Under the rear shelf of a tracked carrier hangs the back end of a stone guard. Your part holds it there, one at each side, and stiffens the shelf's root.

Datum: the shelf's underside, with x rearward from the machine's middle. The shelf is 15 mm steel plate, bolted to the hull at x 561 and free behind x 579; people stand on its edge at x 682 (1,000 N). The guard is 6 mm aluminium. Its upper face lies 45 mm below the datum and ends at x 586. One M6 screw a side comes up through it at x 572, 184 mm from the machine's centre line.

If the machine grounds on a stone, each side takes up to 2.5 kN upward from the guard. Mud, water and grit reach everything here. Yearly need: 300.

The guard needs a firm seat 45 mm below the shelf and a thread to hold it, so I stand a plate on edge and weld it under the shelf. It is laser-cut S235, zinc-plated together with the shelf after welding.

Thickness comes from the screw. An M6 thread runs up into the lower edge, and 10 mm of plate leaves 2 mm of steel on each side of it. The thread is 14 mm deep.

The lower edge runs from x 545 to 586, where the guard ends. After the corner radii and the screw hole about 310 mm² bears on the guard, so 2.5 kN gives 8 MPa. Behind that the edge slopes up to 18 mm below the shelf at x 612, which carries the stiffening past the hull's end without a corner hanging low. The three free corners are rounded by 5 mm.

CAD program (build123d, mm):

```python
"""Shelf gusset, drawn lying flat: x is rearward from the machine's middle, y is up from the shelf's underside, and z runs through the plate."""

import math
from build123d import *

PITCH = {3: 0.5, 4: 0.7, 5: 0.8, 6: 1, 8: 1.25, 10: 1.5, 12: 1.75, 16: 2, 20: 2.5}
PLATE_T = 10  # the gusset's thickness
SHEET = 3
HULL_X1 = 574
FRAME_T = 5
GASKET_GAP = 4
SEAL_X = HULL_X1 + FRAME_T
PANEL_X = SEAL_X + GASKET_GAP + SHEET  # outer face
GUSSET_X0 = 545
GUSSET_X1 = 612
GUSSET_H = 45
GUSSET_TIP = 18


def outline(*points):
    """A polygon; a third number rounds that corner."""
    with BuildSketch() as shape:
        with BuildLine():
            Polyline(*[p[:2] for p in points], close=True)
        make_face()
        for x, y, radius in (p for p in points if len(p) > 2):
            fillet(shape.vertices().sort_by_distance((x, y, 0))[0], radius)
    face = shape.face()
    return Sketch([face if face.normal_at().Z > 0 else -face])


def chamfered(profile):
    """The (radius, z) corners of a turned section; a third number chamfers that corner."""
    points = []
    for k, corner in enumerate(profile):
        for other in (profile[k - 1], profile[(k + 1) % len(profile)]) if len(corner) > 2 else ():
            share = corner[2] / math.dist(corner[:2], other[:2])
            points.append(tuple(a + (b - a) * share for a, b in zip(corner[:2], other)))
        if len(corner) == 2:
            points.append(corner)
    return points


def half_section(profile):
    return Plane.XZ * outline(*chamfered(profile))


def tapped_hole(d, length):
    """A blind thread, down from z = 0, with the tap drill's hole under it."""
    core = (d - PITCH[d]) / 2
    floor = length + 3 * PITCH[d]
    with BuildPart(mode=Mode.PRIVATE) as hole:
        revolve(half_section([(0, 0), (0, -floor - 0.6 * core), (core, -floor), (core, -length), (d / 2, -length), (d / 2, 0)]), Axis.Z)
    return hole.part


GUSSET_SCREW_X, GUSSET_THREAD_L = 572, 14


def gusset_outline():
    return outline((GUSSET_X0, 0), (GUSSET_X0, -GUSSET_H, 5), (PANEL_X, -GUSSET_H, 5), (GUSSET_X1, -GUSSET_TIP, 5), (GUSSET_X1, 0))


with BuildPart() as gusset:
    extrude(gusset_outline(), PLATE_T)
    with Locations(Location((GUSSET_SCREW_X, -GUSSET_H, PLATE_T / 2), (90, 0, 0))):
        add(tapped_hole(6, GUSSET_THREAD_L), mode=Mode.SUBTRACT)

result = gusset.part
```
